Each leg of a six-legged toy is guided at the top by a link between hip and knee; please design it. There are six to a toy, so 1.2 million a year.

Take the hip axis as datum. There a steel pin, 2 mm across and 8 long, is held fast in the middle of a lug that is 3.0 mm thick and rounded to 2.8 mm about the pin. The link must turn on the pin's free ends. The knee axis is parallel, 29 mm away. The leg is a shell in two halves that close on the link from both sides. Each half has a 3.1 mm hole, 4 mm deep, in a boss, and the bosses' faces are 7.4 mm apart.

The link swings about 7 degrees at the hip and 13 at the knee, either way, 75 times a minute. If a child holds the foot, it sees up to 15 N along its length.

With a fixed pin at one end and two blind holes at the other, the link becomes a fork with pegs. Acetal suits it: it turns on steel and in the shell's plastic with little wear, and the pegs can be moulded on, which saves a second pin in each leg.

The bar is 7 mm wide, 0.4 less than the gap between the bosses, and 6 mm high. The fork's gap of 3.4 mm leaves 0.2 mm on each side of the lug, and its holes are 2.2 mm. The pegs are 2.9 mm across and 3.4 long, chamfered so that the shell's halves find them.

Three slots right through the bar leave two 1.6 mm rails with cross webs, which keeps the sections even for moulding as far as the knee. There the end stays solid, 4.8 mm long, 6 high and 7 wide. That is three times as thick as the rails, so it can sink or hold voids at the pegs' roots. Before the mould is made, the last slot must run on from 27.2 to 29 mm from the hip, which leaves 3.0 mm at the end, about the pegs' own thickness. At 15 N the fork sees 15/(2 × 1.8 × 3.8) = 1.1 MPa beside its holes, so strength does not decide the section. The mould parts through the pegs, and a slide cores the hip hole.

The part in FreeCAD (millimetres):

```python
"""Upper link."""

import FreeCAD as App
import Part
from FreeCAD import Vector

WALL = 1.6
PLAY = 0.2
PIN_D = 2
LINK_W, LINK_H, LINK_PEG_D, LINK_PEG_L, FORK_GAP = 7, 6, 2.9, 3.4, 3.4
UPPER_L = 29
UPPER_SLOTS = [(5.6, 9.5), (11.5, 17), (19, 27.2)]


def link_bar(length):
    """A bar with round ends and, at the far one, the pegs that turn in the leg's halves."""
    r, z = LINK_H / 2, -LINK_W / 2
    outline = Part.Wire([
        Part.LineSegment(Vector(0, -r, z), Vector(length, -r, z)).toShape(),
        Part.Arc(Vector(length, -r, z), Vector(length + r, 0, z), Vector(length, r, z)).toShape(),
        Part.LineSegment(Vector(length, r, z), Vector(0, r, z)).toShape(),
        Part.Arc(Vector(0, r, z), Vector(-r, 0, z), Vector(0, -r, z)).toShape(),
    ])
    bar = Part.Face(outline).extrude(Vector(0, 0, LINK_W))

    axle_l = LINK_W + 2 * LINK_PEG_L
    axle = Part.makeCylinder(LINK_PEG_D / 2, axle_l, Vector(length, 0, -axle_l / 2))
    axle = axle.makeChamfer(0.3, [e for e in axle.Edges if isinstance(e.Curve, Part.Circle)])
    return bar.fuse(axle).removeSplitter()


def make_upper_link():
    link = link_bar(UPPER_L)
    cuts = [Part.makeBox(8, 2 * LINK_H, FORK_GAP, Vector(-4, -LINK_H, -FORK_GAP / 2))]
    for x0, x1 in UPPER_SLOTS:
        cuts.append(Part.makeBox(x1 - x0, 2 * LINK_H, LINK_W - 2 * WALL,
                                 Vector(x0, -LINK_H, WALL - LINK_W / 2)))
    cuts.append(Part.makeCylinder((PIN_D + PLAY) / 2, 2 * LINK_W, Vector(0, 0, -LINK_W)))
    for shape in cuts:
        link = link.cut(shape)
    return link.removeSplitter()


result = make_upper_link()
Part.show(result)
```
